Three rotors in line carry the moving contacts of a hand-worked 630 A switch, one per pole at 65 mm pitch. Datum: pole centre, z along the shaft.
- Each holds two copper blades, 97 x 23.5 x 4 mm, with 5.2 mm between them. They must be free to spread along z.
- 4 mm pins pass through both blades 29 mm to each side of the axis. The blades must not slide lengthwise.
- Steel spring guides, 22 mm wide, reach in to 11 mm from the axis and up to 9.8 mm from the middle plane.
- Housing bores of 37.2 mm start at z = ±12.3 and narrow outward by 0.6 degrees a side.
- An 18 mm square steel shaft enters the last rotor from z = 33.3 to 14.8. It must stay insulated from the blades.
- Each rotor drives the next, with up to 71 N m.
- 60,000 a year.

Insulation, heat and 71 N m together suit BMC, compression moulded along the axis, with two slides forming the blade opening.

- The opening is 20.4 x 23.8 mm at the axis and leaves about 8 mm of the 40 mm hub above and below it.
- A web 5.2 mm thick across the middle spaces the blades. Its fingers, 7.3 mm wide at the hub and 7.1 mm at their tips, end 0.2 mm short of the pins and keep the pair from sliding lengthwise.
- Journals of 36.8 mm taper with the bores, and the hub's shoulders limit the end float to 0.3 mm each way.
- Four dogs, 8 mm wide and 5 mm high, enter 8.2 mm slots in the next rotor. At 71 N m each carries about 1.3 kN, some 33 MPa in bearing.
- The square socket stops at z = 14, which leaves 3.8 mm of material between shaft and blade opening. The other end is cored the same way.

The model, in build123d:

```python
"""Rotor."""

from math import radians, tan
from build123d import *

PITCH = 65
DRAFT, FIT_DRAFT = 1, 0.6
PLAY = 0.2
BAR_T = 6
END_L = 40
RIB = 4
BLADE_GAP = 5.2
PIN_X = 29
PIN_D = 4
HUB_R, HUB_HALF, JOURNAL_R = 20, 12, 18.4
SLOT_W, SLOT_HALF, FINGER_W = 23.8, 10.2, 8
END_PLAY = 0.3
ROTOR_LEFT = END_L - BAR_T / 2 - END_PLAY
DOG_W, DOG_L, DOG_R = 8, 5, 18  # four dogs drive the next rotor by the slots across its end
SOCKET_FLOOR = 14
SHAFT_BAR = 18
SHAFT_BAR_R = 1


def square(side, r):
    return [(x * side / 2, y * side / 2, r) for x, y in ((1, 1), (-1, 1), (-1, -1), (1, -1))]


def rounded(corners):
    """The face inside corners (x, y, radius)."""
    with BuildSketch(mode=Mode.PRIVATE) as sketch:
        with BuildLine():
            FilletPolyline([c[:2] for c in corners], radius=[c[2] for c in corners], close=True)
        make_face()
    return sketch.sketch


def drafted(sketch, start, end, angle=DRAFT):
    """The sketch at z = start, drawn to z = end and shrinking by its draft."""
    neutral = Plane((0, 0, start), z_dir=(0, 0, end - start))
    prisms = [Solid.extrude(Pos(Z=start) * face, (0, 0, end - start)) for face in sketch.faces()]
    return [prism.draft([f for f in prism.faces() if abs(f.normal_at().Z) < 0.5], neutral, angle) for prism in prisms]


def taper_pin(d, start, end, at=(0, 0), angle=FIT_DRAFT):
    """A round pin of diameter d at z = start, shrinking by its draft toward z = end."""
    tip = d / 2 - abs(end - start) * tan(radians(angle))
    return Solid.make_cone(d / 2, tip, abs(end - start), Plane((*at, start), z_dir=(0, 0, end - start)))


def slot_core(reach=PIN_X):
    """The taper that forms the blade slots from the +X side."""
    ease = 2 * reach * tan(radians(FIT_DRAFT))
    with BuildSketch() as slot:
        Rectangle(2 * SLOT_HALF + ease, SLOT_W + ease)
    return Rot(Y=90) * drafted(slot.sketch, reach, 0, FIT_DRAFT)[0]


shoulder, reach = PITCH - ROTOR_LEFT - END_PLAY, PIN_X - PIN_D / 2 - PLAY
with BuildSketch() as web_section:
    Rectangle(BLADE_GAP, SLOT_W + RIB)
with BuildSketch() as finger_section:
    Rectangle(2 * BLADE_GAP, FINGER_W)
with BuildSketch() as dogs:
    with PolarLocations(0, 2, angular_range=180):
        Rectangle(2 * HUB_R, DOG_W)
    Circle(DOG_R, mode=Mode.INTERSECT)
with BuildSketch() as dog_slots, PolarLocations(0, 2, angular_range=180):
    Rectangle(2 * HUB_R, DOG_W + PLAY)
socket = rounded(square(SHAFT_BAR + 3 * PLAY, SHAFT_BAR_R))
hub = [taper_pin(2 * HUB_R, 0, way * HUB_HALF) for way in (1, -1)]
with BuildPart() as web:  # spaces the blades, and its fingers keep their pins in place
    add(hub + [Rot(Y=way) * drafted(finger_section.sketch, 0, reach)[0] for way in (90, -90)])
    add(Part() + [Rot(Y=way) * drafted(web_section.sketch, 0, reach, FIT_DRAFT)[0] for way in (90, -90)], mode=Mode.INTERSECT)
with BuildPart() as rotor:
    add(hub)
    add([taper_pin(2 * JOURNAL_R, HUB_HALF, shoulder), taper_pin(2 * JOURNAL_R, -HUB_HALF, -ROTOR_LEFT)])
    add([slot_core(), Rot(Z=180) * slot_core()], mode=Mode.SUBTRACT)
    add(web.part)
    add(drafted(dogs.sketch, shoulder, shoulder + DOG_L, FIT_DRAFT))
    add(drafted(dog_slots.sketch, -ROTOR_LEFT, DOG_L - ROTOR_LEFT, FIT_DRAFT), mode=Mode.SUBTRACT)
    add(drafted(socket, shoulder + DOG_L, SOCKET_FLOOR, FIT_DRAFT) + drafted(socket, -ROTOR_LEFT, -SOCKET_FLOOR, FIT_DRAFT), mode=Mode.SUBTRACT)

result = rotor.part
```
